The part joins a reactor's coil lead to the customer's cable.

- Current: 250 A, and 375 A in continuous overload.
- The lead is three copper wires side by side, 14.9 mm wide together, pointing forward. Their flat top faces are bare for 23 mm back from the ends.
- The joint is torch-brazed.
- The cable lug goes on an M10 bolt and must lie on a flat upright face, square to the lead and facing forward.
- The bolt's axis is 10.5 mm to one side of the lead's centre line: to the right on three terminals of each unit, to the left on the other three.
- 7,200 a year; one part for both hands is wanted.

An upright pad on a lead that lies flat calls for one right-angle bend. The flag is 3 mm ETP copper, made in a progressive die, which 7,200 a year will pay for, and left bare for brazing. The bend's inside radius is 3 mm, one thickness.

At 38 mm wide the section is 114 mm², or 2.2 A/mm² at 250 A. The part is symmetrical, and half its width, 19 mm, still covers a lead that reaches 18 mm off centre. So one part serves both hands.

The foot is 25 mm long. The bend takes 6 mm of that and leaves 19 mm flat on the wires. Between their rounded edges about 130 mm² fits closely, which carries 1.9 A/mm².

The flag is 47 mm high. A 10.5 mm hole sits at 28 mm, in the middle of a flat 38 mm square.

The model, in FreeCAD:

```python
"""Flag terminal."""

import math

import FreeCAD as App
import Part
from FreeCAD import Vector

FLAG_T = 3  # thickness and inside bend radius
FLAG_WIDTH = 38
FLAG_HEIGHT = 47
FLAG_FOOT = 25
FLAG_HOLE = 10.5  # for an M10 cable lug; the leads are soft, so tighten it with two spanners and cleat the cable within 150 mm
FLAG_HOLE_Z = FLAG_HEIGHT - FLAG_WIDTH / 2


def angle(width, height, t):
    """Section of a plate that is bent square on a radius of its thickness, the heel at the origin."""
    c = 2 * t  # centre of the bend, in y and z
    inner = c - t * math.sqrt(0.5)
    outer = c - 2 * t * math.sqrt(0.5)
    edges = [
        Part.LineSegment(Vector(0, c, 0), Vector(0, width, 0)).toShape(),
        Part.LineSegment(Vector(0, width, 0), Vector(0, width, t)).toShape(),
        Part.LineSegment(Vector(0, width, t), Vector(0, c, t)).toShape(),
        Part.Arc(Vector(0, c, t), Vector(0, inner, inner), Vector(0, t, c)).toShape(),
        Part.LineSegment(Vector(0, t, c), Vector(0, t, height)).toShape(),
        Part.LineSegment(Vector(0, t, height), Vector(0, 0, height)).toShape(),
        Part.LineSegment(Vector(0, 0, height), Vector(0, 0, c)).toShape(),
        Part.Arc(Vector(0, 0, c), Vector(0, outer, outer), Vector(0, c, 0)).toShape(),
    ]
    return Part.Face(Part.Wire(edges))


section = angle(FLAG_FOOT, FLAG_HEIGHT, FLAG_T)
flag = section.translated(Vector(-FLAG_WIDTH / 2, 0, 0)).extrude(Vector(FLAG_WIDTH, 0, 0))
hole = Part.makeCylinder(FLAG_HOLE / 2, FLAG_T, Vector(0, 0, FLAG_HOLE_Z), Vector(0, 1, 0))
flag = flag.cut(hole)

result = flag
Part.show(result)
```
